- Carries the tyre of a robot vacuum's drive wheel and joins it to the axle.
- Datum: the tyre's middle plane, with outboard positive.
- Tyre: soft TPU, 70 mm across and 16 mm wide, moulded round this piece. It needs at least 2.5 mm of depth, tread blocks included, and must neither creep round nor walk off sideways.
- Axle: steel, coming from outboard. Its end is 3.6 mm in diameter, 3.8 mm over a knurl 6 mm long, and stops at −7 mm. It has 0.3 mm of end play each way.
- Gearbox: its face lies at +9 mm and is rounded about the axle, 38 mm across. A bearing boss about 12 mm across reaches in from there to +1 mm. The cap of a gear pin, 6 mm across and 32.7 mm from the axle, stands out to +8.35 mm.
- Wheel housing: its wall inboard of the tyre lies at −9.1 mm and is 2 mm thick. The gearbox, with the wheel on it, can shift 0.6 mm toward that wall.
- Load: up to 12.8 N on the wheel; 0.2 N·m in steady running and 0.5 N·m at peak.
- Hair, grit and knocks against sills.
- Yearly need: 120,000.

The gearbox's bearing boss has to reach inside the wheel, so the hub is a cup, open outboard. Its rim ends 1.3 mm from the gearbox's face, but the gearbox covers only about a fifth of the rim; beside it the cup is open to hair and grit. Hair can wind on the hub's boss, and reach the axle through the 0.4 mm between that and the bearing boss. With the robot lifted and the wheel dropped, tweezers reach it beside the gearbox.

With the bore's closed end at −7 mm, the rim and the tyre would pass the gear pin's cap with 8.35 − 8 = 0.35 mm, and the axle's end play takes 0.3 mm of that. The 0.05 mm left would be less than moulding tolerances, so the wheel could rub. Measured on the hub, the bore's closed end therefore lies at −6.7 mm, and the boss's open end at +0.9 mm. The wheel so sits 0.3 mm further inboard than the brief's datum, and 8.35 − 7.7 − 0.3 = 0.35 mm is left at the cap. At the housing the gearbox's shift counts too: 9.1 − 8.3 − 0.3 − 0.6 = −0.1 mm, so the wheel would rub there. The housing's designer is therefore asked to thin its wall on the inside, beside the tyre, from 2 to 1.6 mm; that leaves 9.5 − 8.3 − 0.3 − 0.6 = 0.3 mm.

Acetal is tough and holds a pressed knurl well. The moulded drum is 62 mm across, with a 2 mm rim and web. Six ribs, 1.4 mm thick, tie the centre to the rim against knocks.

The 9 mm boss has a blind bore of 3.54 mm for the knurled end. At 0.5 N·m the knurl carries 0.5 / 0.0018 = 278 N over π × 3.6 × 6 = 68 mm², about 4 MPa. The bore's closed end sets the axle's depth and keeps dirt out.

Tyre and hub do not rely on adhesion. A flange 64 mm across and 2.4 mm wide stops the tyre from walking sideways, and twelve keys on each side of it carry the torque. Over the flange 3 mm is left for the tyre and its tread blocks.

The part in CadQuery (millimetres):

```python
"""Wheel hub."""

import cadquery as cq

WALL = 2  # shells
DRAFT = 0.6
INSIDE_R = WALL / 2
LEAD_IN = 0.3
TYRE_W = 16
HUB_D = 62
HUB_KEYS, HUB_KEY, HUB_KEY_W = 12, 1, 2.4  # under the tyre
AXLE_END_D = 3.6
INBOARD = 0.3  # the wheel sits this far further in on its axle, clear of the gear pin's cap


def hub_drum():
    """Its flange locks the tyre sideways, and its keys carry the torque."""
    flange = cq.Workplane("XY").circle(HUB_D / 2 + HUB_KEY).extrude(HUB_KEY_W / 2, both=True)
    drum = cq.Workplane("XY").circle(HUB_D / 2).extrude(TYRE_W / 2, both=True, taper=DRAFT)
    keys = (
        cq.Workplane("XY")
        .polarArray(HUB_D / 2, 0, 360, HUB_KEYS)
        .rect(2 * HUB_KEY - 0.2, HUB_KEY_W)
        .extrude(TYRE_W / 2 - 1.5, both=True, taper=DRAFT)
    )
    return drum.union(flange).union(keys)


half = TYRE_W / 2

# A pocket whose walls meet its floor in a radius.
basin = (
    cq.Workplane("XY", origin=(0, 0, half))
    .circle((HUB_D - 4) / 2)
    .extrude(WALL - TYRE_W, taper=DRAFT)
    .faces("<Z")
    .edges()
    .fillet(INSIDE_R)
)

boss_top = 0.6 + INBOARD
boss = (
    cq.Workplane("XY", origin=(0, 0, 1 - half))
    .circle(9 / 2)
    .extrude(boss_top - (1 - half), taper=DRAFT)
)

rib_start, rib_end = 3.5, HUB_D / 2 - 1.5
ribs = (
    cq.Workplane("XY", origin=(0, 0, 1 - half))
    .polarArray((rib_start + rib_end) / 2, 0, 360, 6)
    .rect(rib_end - rib_start, 1.4)
    .extrude(half - 2, taper=DRAFT)
)

# The axle's bore, with a chamfered mouth
bore_r = (AXLE_END_D - 0.06) / 2
bore = (
    cq.Workplane("XZ")
    .polyline([
        (0, 1 - half + INBOARD),
        (bore_r, 1 - half + INBOARD),
        (bore_r, boss_top - LEAD_IN),
        (bore_r + LEAD_IN, boss_top),
        (0, boss_top),
    ])
    .close()
    .revolve(360, (0, 0), (0, 1))
)

result = hub_drum().cut(basin).union(boss).union(ribs).cut(bore)
```
